This part hangs a pressure compensator between the two side walls of a seabed sampler and helps to tie the walls together. Datum: the compensator's axis; z 0 is the height of the wall screws.

The walls' inner faces are at y ±120. Two M6 screws come through each, at x ±15, and reach 13 mm inside. The compensator's barrel, 78 mm in diameter, hangs down through this part by a flange of 96 mm whose underside is at z 6. Four M4 screws on an 87 mm circle, at 45° to the axes, come down through cap and flange and reach 10 mm below it. The oil under the cap pulls on them with up to 330 N in all.

The handle's bridge ends at x -70 and a soft bag begins at x 71. Seawater at 4,500 m. Make ten a year.

All the interfaces lie in one plane, so a flat piece will do: 12 mm acetal sheet, routed. Its top then lies at z 6, where the flange rests. The thickness also suits the M6 threads in its ends, with 3 mm above and below.

The arms are 46 mm wide, which leaves 5 mm beside each thread. In the middle the shape widens to a 96 mm ring under the flange, round a 78.4 mm hole that the barrel drops through. It stays within ±48 mm, well clear of bridge and bag.

The ring is 8.8 mm wide, with the M4 threads near its middle. They go right through, so all 10 mm of each screw holds. Each carries 330 / 4 = 83 N, which acetal threads bear easily.

Radii of 15 mm lead from the arms into the ring, so no sharp inner corner starts a crack. The end threads are cut in a jig, as the router reaches only the flat face.

The model, in OpenSCAD:

```openscad
// Compensator bridge.

$fn = 192;

PITCH = 1;  // M6
INSIDE = 120;  // from the middle to each plate
END_THREAD = 15;
COMP_D = 96;
COMP_PCD = 87;
COMP_BRIDGE_W = 46;
COMP_BRIDGE_T = 12;
COMP_BRIDGE_SCREW = 15;
COMP_BARREL_D = 78;
SIDES = [-1, 1];
eps = 0.01;

// Opens at z = 0 and goes down.
module bore(d, depth) {
    translate([0, 0, -depth])
        cylinder(d = d, h = depth + eps);
}

// Blind threads, drilled three pitches deeper.
module tapped(d, depth) {
    bore(d, depth);
    bore(d - PITCH, depth + 3 * PITCH);
}

module bridge_ends(offset) {
    for (s = SIDES, i = SIDES)
        translate([i * offset, s * INSIDE, 0])
            rotate([-90 * s, 0, 0])
                children();
}

module plan() {
    difference() {
        // Fillets where the arms meet the ring
        offset(r = -15) offset(delta = 15)
            union() {
                square([COMP_BRIDGE_W, 2 * INSIDE], center = true);
                circle(d = COMP_D);
            }
        circle(r = COMP_BARREL_D / 2 + 0.2);
    }
}

module bridge() {
    difference() {
        linear_extrude(height = COMP_BRIDGE_T, center = true)
            plan();
        for (k = [0:3])
            rotate([0, 0, 45 + 90 * k])
                translate([COMP_PCD / 2, 0, COMP_BRIDGE_T / 2])
                    bore(4, COMP_BRIDGE_T + eps);
        bridge_ends(COMP_BRIDGE_SCREW)
            tapped(6, END_THREAD);
    }
}

bridge();
```
